Lid of a toy's spring motor, 20 a year. Positions: mm forward/up from the arbor; depths: down from the lid's inner face.

- It lies in a wall pocket 2.4 deep.
- Two posts shoulder on its face, with 3.6 spigots, at -25.2/8.6 and 26.2/4.6. Gears of 13.5 radius turn on both, 0.2 down.
- The 8 mm arbor runs through. At the winding stop a hand pushes it sideways with 140 N, toward its flat, which lies 2.7 from the axis.
- A ratchet, radius 7.5, has its top 1.6 down. A wheel's rim, radius 16.5 to 18, and the pawls inside it lie 3.6 down.
- A pinion, bore 3.3, needs a bearing at 23.4/-11.8.
- The spring's eye lies 8.6 down at -19/-19. Its 4.6 post can bend and ends 2.0 up, with a 0.6 notch toward the arbor from 2.4 down to 0.6 up.
- A gear of 14 radius at -39/-10.3 must pass.

Give 0.2 end play. It closes without tools.

Everything under the lid sits at a different depth, so the lid is a thin plate with pieces reaching down. The plate is 2.2 thick, just under the pocket's depth. Its outline wraps the posts and the arbor and is scooped out for the passing gear.

A pad of 17.8 radius reaches down 3.4 and holds the wheel's rim and the pawls. It is cut away round the two gears and recessed over the ratchet. The arbor's bore is still 3.6 long, of which 3.0 bears between its chamfers. The flat is 5.9 wide and leaves 8 - 5.9 = 2.1 of the arbor's width to press there, so 140 N gives 140 / (2.1 × 3.0) = 22 MPa. PLA stands about 50, and the push lasts only a moment.

A sleeve 8.4 long holds the spring's eye down. Its slot gives the post 0.6 to bend aside, and a ridge inside then snaps into the post's notch. With the two spigots, that one catch holds the lid. A 3 mm post, 7 long, carries the pinion.

I print it in PLA, plate down and pad up, so that pad, sleeve and post all rise from a flat base.

The model, in CadQuery:

```python
"""Motor lid. X runs forward and Y up, with the arbor at 39/42.5. The plate's inner face is Z = 0, and depths run toward -Z. A pad and a sleeve reach down to the great wheel and to the spring's eye."""

import math
import cadquery as cq

SLIP = 0.2  # pushed on by hand
RUN = 0.3  # turns freely
END = 0.2  # end play of the motor's wheels, at each end
EASE = 0.3  # chamfer at the mouth of a bore and round the plate
PIN_D = 4.6
NECK_L = 1.6
PITCH = 15
LINK_D = 8.5
HEAD_BEVEL = 0.6
POCKETS = 12
PITCH_R = PITCH / 2 / math.sin(math.pi / POCKETS)
RUN_RISE = PITCH_R * math.cos(math.pi / POCKETS)
AXLE_Z = RUN_RISE + LINK_D / 2
RIDGE_L = 3  # length of the ridge in the sleeve, which snaps into the post's notch
INNER_X = 15.5
CENTRE_PLAY = 0.4
AXLE_GEAR = (2, 12, 0, 28, 19)
OUTPUT_GEAR = (2, 11, 0.15, 27, 17.6)
GREAT_WHEEL = (1.5, 27, -0.1, 43.8, 36.4)
PINION = (1.5, 8, 0.35, 15.8, 8.6)  # of the output shaft and of the compound gear
COMPOUND_WHEEL = (1.25, 19, 0.05, 26.9, 20.6)
ESCAPE_PINION = (1.25, 7, 0.25, 11.6, 5.8)
TIP_ROOM = 0.6  # between teeth and what stands still
FRAME_T = 2.2  # frame and lid lie in pockets of the walls
FRAME_EDGE = 4.6  # round each post
FRAME_R = 19  # round the arbor
GEAR_T = 2.5
GEAR_X = INNER_X - END - GEAR_T  # inner face of the two outer layers of gears
SPRING_X = 1 - GEAR_X
SPRING_W = 18.7
SPRING_BOSS = (11, 0.5)  # keeps the great wheel off the coils
GREAT_X = SPRING_X + SPRING_W + SPRING_BOSS[1] + END / 2
GREAT_W = 4.4  # over its rim
WEB_T = 1.4
PAWL_X = GREAT_X + WEB_T + END / 2
KEEPER_R = 17.8  # a pad on the lid, which holds the great wheel's rim, the pawls and their elastic band in their layer
ARBOR_AT = (39, 42.5)
ARBOR_D = 8
SPIGOT_D = 3.6
ESCAPE_POST = (3, 7)  # diameter and length of a short post on the frame and of one on the lid
EYE_SEAT_D = 8.4  # on frame and lid
LID_FLOOR = 0.5  # under the hook
HOOK = 0.6  # depth of the notch in the spring's post; the whole post bends aside for it, with 10 MPa at its root
COMPOUND_BEARING = 10  # seen from the arbor
ESCAPE_BEARING = -100  # seen from the compound gear
STRIP_T = 1.25
COIL_R = 22.3  # middle of the strip at the eye
EYE_D = 10
EYE_BEARING = 225
RATCHET_TIP_R = 7.5
RATCHET_W = 4.9


def polar(radius, angle, origin=(0, 0)):
    return (origin[0] + radius * math.cos(math.radians(angle)), origin[1] + radius * math.sin(math.radians(angle)))


def bearing(origin, point):
    return math.degrees(math.atan2(point[1] - origin[1], point[0] - origin[0]))


def centres(driver, follower):
    return driver[0] * (driver[1] + follower[1]) / 2 + CENTRE_PLAY


def apex(left, right, from_left, from_right):
    """The corner of a triangle that lies above its base."""
    base = math.dist(left, right)
    rise = math.degrees(math.acos((from_left**2 + base**2 - from_right**2) / (2 * from_left * base)))
    return polar(from_left, bearing(left, right) + rise, left)


REAR_AT = (0, AXLE_Z)
OUTPUT_AT = apex(REAR_AT, ARBOR_AT, centres(AXLE_GEAR, OUTPUT_GEAR), centres(GREAT_WHEEL, PINION))
COMPOUND_AT = polar(centres(GREAT_WHEEL, PINION), COMPOUND_BEARING, ARBOR_AT)
ESCAPE_SPACING = centres(COMPOUND_WHEEL, ESCAPE_PINION)
ESCAPE_AT = polar(ESCAPE_SPACING, ESCAPE_BEARING, COMPOUND_AT)
EYE_R = COIL_R + (EYE_D - STRIP_T) / 2 + 0.2
EYE_AT = polar(EYE_R, EYE_BEARING, ARBOR_AT)
EYE_TURN = EYE_BEARING + 90
POSTS = (COMPOUND_AT, OUTPUT_AT)
EYE_PLACE = cq.Plane((*EYE_AT, 0), (*polar(1, EYE_TURN), 0), (0, 0, 1))
HOOK_PLANE = cq.Plane((*EYE_AT, 0), (*polar(1, EYE_TURN + 90), 0), (*polar(1, EYE_TURN), 0))  # through the spring's post and the arbor


def taut_outline(discs):
    """What a taut string encloses round discs (x, y, radius), given anticlockwise."""
    pairs = list(zip(discs, discs[1:] + discs[:1]))
    normals = [bearing(a, b) - math.degrees(math.acos((a[2] - b[2]) / math.dist(a[:2], b[:2]))) for a, b in pairs]
    string = cq.Workplane("XY").moveTo(*polar(discs[0][2], normals[0], discs[0]))
    for (_, b), normal, after in zip(pairs, normals, normals[1:] + normals[:1]):
        middle = normal + ((after - normal) % 360) / 2
        string = string.lineTo(*polar(b[2], normal, b)).threePointArc(polar(b[2], middle, b), polar(b[2], after, b))
    return string.close()


def disc(at, radius, height):
    return cq.Workplane("XY").moveTo(*at).circle(radius).extrude(height)


def from_below(at, z):
    """Where a hole starts that runs upward."""
    return cq.Workplane(cq.Plane((*at, z), (1, 0, 0), (0, 0, -1)))


def frame_plate():
    corners = [(EYE_AT, FRAME_EDGE), (ESCAPE_AT, FRAME_EDGE), (COMPOUND_AT, FRAME_EDGE), (ARBOR_AT, FRAME_R), (OUTPUT_AT, FRAME_EDGE)]
    plate = taut_outline([(*at, radius) for at, radius in corners]).extrude(FRAME_T)
    return plate.cut(disc(REAR_AT, AXLE_GEAR[3] / 2 + TIP_ROOM, FRAME_T))  # it passes the axle gears on its way in


def escape_post():
    return disc(ESCAPE_AT, ESCAPE_POST[0] / 2, -ESCAPE_POST[1]).faces("<Z").edges().chamfer(HEAD_BEVEL)


pad, recess = (INNER_X - END - x for x in (GREAT_X + GREAT_W, PAWL_X + RATCHET_W))
sleeve = INNER_X - END - SPRING_X - SPRING_W
rim, crest = (PIN_D + RUN) / 2 + 0.1, PIN_D / 2 - HOOK + SLIP / 2

keeper = disc(ARBOR_AT, KEEPER_R, -pad)
for at, gear in ((OUTPUT_AT, OUTPUT_GEAR), (COMPOUND_AT, COMPOUND_WHEEL)):
    keeper = keeper.cut(disc(at, gear[3] / 2 + TIP_ROOM, -pad))

# slot, in which the spring's post bends aside
slot = (
    cq.Workplane(EYE_PLACE)
    .moveTo(0, -HOOK / 2)
    .slot2D(HOOK + PIN_D + RUN, PIN_D + RUN, 90)
    .extrude(sleeve, both=True)
)
# ridge, over which its hook snaps
ridge = (
    cq.Workplane(HOOK_PLANE)
    .polyline([(crest, LID_FLOOR), (rim, LID_FLOOR), (rim, LID_FLOOR - RIDGE_L), (crest, LID_FLOOR - NECK_L)])
    .close()
    .extrude(PIN_D / 2, both=True)
)

lid = (
    frame_plate()
    .union(keeper)
    .union(disc(EYE_AT, EYE_SEAT_D / 2, -sleeve))
    .cut(slot)
    .union(ridge)
    .union(escape_post())
    .cut(disc(ARBOR_AT, RATCHET_TIP_R + TIP_ROOM, -pad).translate((0, 0, -recess)))
)
for at, z, bore in ((ARBOR_AT, -recess, ARBOR_D + RUN), *((at, 0, SPIGOT_D + SLIP) for at in POSTS)):
    lid = lid.copyWorkplane(from_below(at, z)).pushPoints([(0, 0)]).cskHole(bore, bore + 2 * EASE, 90)

lid = lid.faces(">Z").edges().chamfer(EASE)
lid = lid.newObject(lid.faces("<Z").val().innerWires()).edges().chamfer(EASE)

result = lid
```
